Hot water from a drain valve at the back of a model steam engine is to be led down and dropped beside the wooden base, not on it. The valve's union faces right; from the centre of its face, the bedplate ends 19 mm to the right with its top 91.4 mm down, the base ends 21.5 mm to the right with its top 106.4 mm down, and the block's sheet cover is 5 mm in front. The union takes a soldered nipple, bored 3.05 mm and 1.5 mm long, behind a nut 6.5 mm long that must slide back clear of it for soldering. Thirty a year are needed; the pipe carries only its own weight.

Nothing presses on the pipe, so a light tube will do: brass C260, 3 mm outside with 0.5 mm walls, which bends and solders well and leaves a 2 mm bore.

It runs 19 mm to the right, then straight down. The bend has a 6 mm radius, two diameters, so 13 mm of the first leg stays straight. Nut and nipple together need 8 mm, and the nut can be drawn back from the flame.

Straight down, it would foul the bedplate's end. So 83.4 mm down it leans out, 7 mm over the last 13 mm. It passes the bedplate's top corner with about 2.3 mm to spare and ends 26 mm to the right, 10 mm above the base. Slow drips set that reach: a drop from a 3 mm tube is about 4 mm across, so from an end 23 mm to the right it would reach in to 21 mm and wet the base's edge by about 0.5 mm. From 26 mm it reaches in to 24 mm, 2.5 mm clear of the base, and it still clears by about 1.2 mm if it hangs from the lower lip of the slanting end.

All the bends lie in one plane, which keeps the bending jig flat and the pipe 3.5 mm off the sheet cover.

The model, in CadQuery:

```python
"""LP drain pipe.

The origin is in the middle of the wooden base's underside, with X to the right, Y to the back and Z up.
The centre of the union's face is at (45, 32.5, 141.4).
"""

import cadquery as cq

PLINTH_H = 35
BED_H = 15
SHAFT_Z = PLINTH_H + BED_H
COLUMN_H = 82
BLOCK_H = 34
BACK = 27
BASE_T = 4
JOINT = 0.4
HALF = BLOCK_H / 2
BLOCK_Z = SHAFT_Z + COLUMN_H + BASE_T + JOINT + HALF

LP_X = 37.5
PIPE_WALL = 0.5
DRAIN_D, DRAIN_BEND, DRAIN_Z = 3, 6, 12
COCK_AF = 8
COCK_SIDE = 4.5
COCK_OUT = 1
UNION_L = 3.5


def outlet(reach=0):
    return (LP_X + COCK_AF / 2 + UNION_L + reach, BACK + COCK_OUT + COCK_SIDE, BLOCK_Z - DRAIN_Z)


points = [outlet(), outlet(19), (64, 32.5, 58), (71, 32.5, 45)]  # the end leans out until its drops miss the base
d = DRAIN_D
bend = DRAIN_BEND
wall = PIPE_WALL

path = cq.Wire.makePolygon([cq.Vector(*p) for p in points]).fillet(bend)

result = (
    cq.Workplane("YZ", origin=points[0])
    .circle(d / 2)
    .circle(d / 2 - wall)
    .sweep(cq.Workplane(obj=path))
)
```
